A bonding head rocks on a pivot. When its tool lands on a chip, the head's tail drops away from a fixed contact, and the opened circuit starts the weld. This part is the contact's moving side.

- It sits upright in a PEEK bush in the tail: 2.0 mm through bore, 7 mm long, with a 6 mm collar on top.
- The head's metal round the bush carries another circuit and must stay insulated from this part.
- The fixed contact is a 2 mm gold-alloy dome. When closed, its crown is 3.5 mm above the collar, on the bush's axis.
- Contact force: 80 gf at the tool, 133 mm from the pivot, gives 0.785 x 133 / 58 = 1.8 N at the contact.
- The circuit carries only 10 mA and opens about 300 times an hour. Its resistance must stay low without cleaning.
- One AWG28 wire is soldered on, and leaves sideways.
- 120 pieces a year.

At 10 mA there is no arc to burn through an oxide film, so the surface has to stay clean by itself. I plate the stud with 2.5 µm of gold, to meet the gold dome. Under it lie 2 µm of nickel, which keep the brass's zinc from creeping into the gold. The body is turned from C360 brass, which cuts cleanly at this size and solders well.

- **Shank:** 2.06 mm, pressed into the 2.0 mm bore; the plastic gives way. It is 5 mm long in a 7 mm bush, so its end stays 2 mm inside the insulation.
- **Head:** 3.5 mm in diameter and 3.5 mm high, which brings its flat top to the dome. Its shoulder passes the 1.8 N to the collar, and 1.25 mm of collar stays bare all round as insulation.
- **Groove:** 1.1 mm wide, down to 2.3 mm diameter. The stripped wire lies in it for soldering, 1.4 mm below the top, so that solder stays off the contact face.

CAD program (build123d, mm):

```python
"""Contact stud. The moving side of the firing contact, with a groove for its wire; z = 0 is its shoulder."""

from build123d import *

DATUM = Location((0, 0, 0))
TAIL_Y = (85, 95)
TAIL_Z = (-4, 2)
CONTACT_AT = (-7.5, sum(TAIL_Y) / 2, 6.5)
STUD_D = 2
STUD_HEAD_D = 3.5
STUD_GROOVE = (2.3, (1, 2.1))
STUD_COLLAR = (6, 1)
PLASTIC_PRESS = 0.06


def figure(corners):
    """A flat outline through corners (u, v), or (u, v, radius) where they are rounded."""
    with BuildSketch(mode=Mode.PRIVATE) as flat:
        Polygon(*[c[:2] for c in corners], align=None)
        for u, v, radius in (c for c in corners if len(c) == 3):
            fillet(flat.vertices().sort_by_distance((u, v, 0))[0], radius)
    return flat.sketch


def turned(corners, at=DATUM, mode=Mode.ADD):
    """A body of revolution about z through corners (diameter, z), or (diameter, z, radius)."""
    section = at * (Plane.XZ * figure([(c[0] / 2, *c[1:]) for c in corners]))
    revolve(section, Axis.Z.located(at), mode=mode)


def notch(d, root, z):
    """The corners of a groove in a turned outline."""
    return [(d, z[0]), (root, z[0]), (root, z[1]), (d, z[1])]


shank, top, end = STUD_D + PLASTIC_PRESS, CONTACT_AT[2] - TAIL_Z[1] - STUD_COLLAR[1], -5
with BuildPart() as stud:
    turned([(0, end), (shank - 0.6, end), (shank, end + 0.5), (shank, 0), (STUD_HEAD_D, 0), *notch(STUD_HEAD_D, *STUD_GROOVE), (STUD_HEAD_D, top), (0, top)])

result = stud.part
```
